Two of these, one above the other and 66 mm over their outer faces, where their strips lie, keep a balance's load post upright while it moves by less than 0.1 mm. Each hangs between spring strips that bend along two lines 108 mm apart. Take the front line as the datum. The strips are 9 mm wide, with middles at ±9.5 mm in front and ±18 mm at the rear; each end is held by two M2 screws, 4.5 mm apart, 7 mm from the bending line. The bending zone reaches 1.5 mm to either side of its line. The part runs in a tunnel 48 mm wide, whose roof is 6 mm above the lower one's strips, so it must be thinner than that. A stud, with weights 9 mm across, passes through the upper one 23 mm behind the datum. The post hangs from a link 10 mm in front of the pan's axis, so a 10 g weight at the pan's rear edge, 8.6 mm off centre, loads it with 0.028 N. It should be light and conduct static away. Yearly number: 40.

The force is tiny, so I design for low moving mass and a shape that doesn't rack. It is a flat frame of 3 mm 6061-T6, 104 mm long, 47 mm wide at the rear and 30 mm in front, following the strips. In the 48 mm tunnel it has 0.5 mm on each side.

A window leaves bars 9 mm wide at the ends, for the screws, and about 5.5 mm along the sides. This brings the mass from 32 to 13 g, and the stud with its weights passes through the window.

Eight M2 threads go right through. The ends stop 2 mm short of the bending lines, so the seat never touches the part of the strip that bends.

The outline and window are laser-cut, the holes drilled and tapped in a jig, and the part tumbled. It stays bare, since anodising would insulate it.

The part in build123d (millimetres):

```python
"""Parallel guide. The origin lies on the underside, 8 mm in front of the front bending line; the rear is toward -Y."""

from collections import namedtuple
from build123d import *

DOWN = (0, 0, -1)
HANGING = (Align.CENTER, Align.CENTER, Align.MAX)
PITCH = {1.6: 0.35, 2: 0.4, 2.5: 0.45, 3: 0.5, 4: 0.7, 5: 0.8, 6: 1, 8: 1.25, 10: 1.5}
Holes = namedtuple("Holes", "spots along d depth through tap tap_depth sink seat seat_depth reamed fine", defaults=(True, 0, 0, 0, 0, 0, False, 0))


def tapped(m, depth, spots, along=DOWN, through=False, fine=0):
    pitch = fine or PITCH[m]
    core = round(round((m - pitch) * 20 + 0.01) / 20, 2)
    return Holes(spots, along, core, depth if through else depth + 2 * pitch, through, m, depth, fine=fine)


def grid(xs, ys, z):
    return [(x, y, z) for x in xs for y in ys]


def both(size, middle=0):
    return middle - size, middle + size


PAD_Y = -118
STRIP_W = 9
HINGE_GAP = 4
FLEXURE_SPAN = 14
CLAMP_PITCH = 4.5
LOAD_DEPTH = 6
FRONT_HINGE, REAR_HINGE = -LOAD_DEPTH - HINGE_GAP / 2, PAD_Y + HINGE_GAP / 2
FRONT_X, REAR_X, PIVOT_X = both(9.5), both(18), both(18.5)
FRONT_SCREWS, REAR_SCREWS, PIVOT_SCREWS, LINK_SCREWS = ([x for middle in xs for x in both(CLAMP_PITCH / 2, middle)] for xs in (FRONT_X, REAR_X, PIVOT_X, [0]))
GUIDE_T, GUIDE_BAR = 3, 9
GUIDE_Y = (REAR_HINGE + HINGE_GAP / 2, FRONT_HINGE - HINGE_GAP / 2)
GUIDE_HOLES = [tapped(2, GUIDE_T, grid(FRONT_SCREWS, [FRONT_HINGE - FLEXURE_SPAN / 2], GUIDE_T) + grid(REAR_SCREWS, [REAR_HINGE + FLEXURE_SPAN / 2], GUIDE_T), through=True)]


def cut_holes(groups):
    for h in groups:
        with Locations(*[Plane(p, z_dir=-Vector(h.along)).location for p in h.spots]):
            if h.tap and not h.through:
                Cylinder(h.d / 2, h.depth, align=HANGING, mode=Mode.SUBTRACT)
            Cylinder((h.tap or h.d) / 2, h.tap_depth or h.depth, align=HANGING, mode=Mode.SUBTRACT)
            if h.sink:
                Cone(h.d / 2 - 0.1, h.sink / 2, (h.sink - h.d) / 2 + 0.1, align=HANGING, mode=Mode.SUBTRACT)
            if h.seat:
                Cylinder(h.seat / 2, h.seat_depth, align=HANGING, mode=Mode.SUBTRACT)


def outline(points, radius=0):
    with BuildSketch(mode=Mode.PRIVATE) as shape:
        turning = sum(a[0] * b[1] - a[1] * b[0] for a, b in zip(points, [*points[1:], points[0]]))
        Polygon(*(points if turning > 0 else points[::-1]), align=None)
        if radius:
            fillet(shape.vertices(), radius)
    return shape.sketch


front, rear = FRONT_X[1] + STRIP_W / 2 + 1, REAR_X[1] + STRIP_W / 2 + 1
with BuildPart() as guide:
    with BuildSketch():
        add(outline([(-rear, GUIDE_Y[0]), (rear, GUIDE_Y[0]), (front, GUIDE_Y[1]), (-front, GUIDE_Y[1])], 1))
        add(outline([(6 - rear, GUIDE_Y[0] + GUIDE_BAR), (rear - 6, GUIDE_Y[0] + GUIDE_BAR), (front - 5, GUIDE_Y[1] - GUIDE_BAR), (5 - front, GUIDE_Y[1] - GUIDE_BAR)], 3), mode=Mode.SUBTRACT)
    extrude(amount=GUIDE_T)
    cut_holes(GUIDE_HOLES)

result = guide.part
```
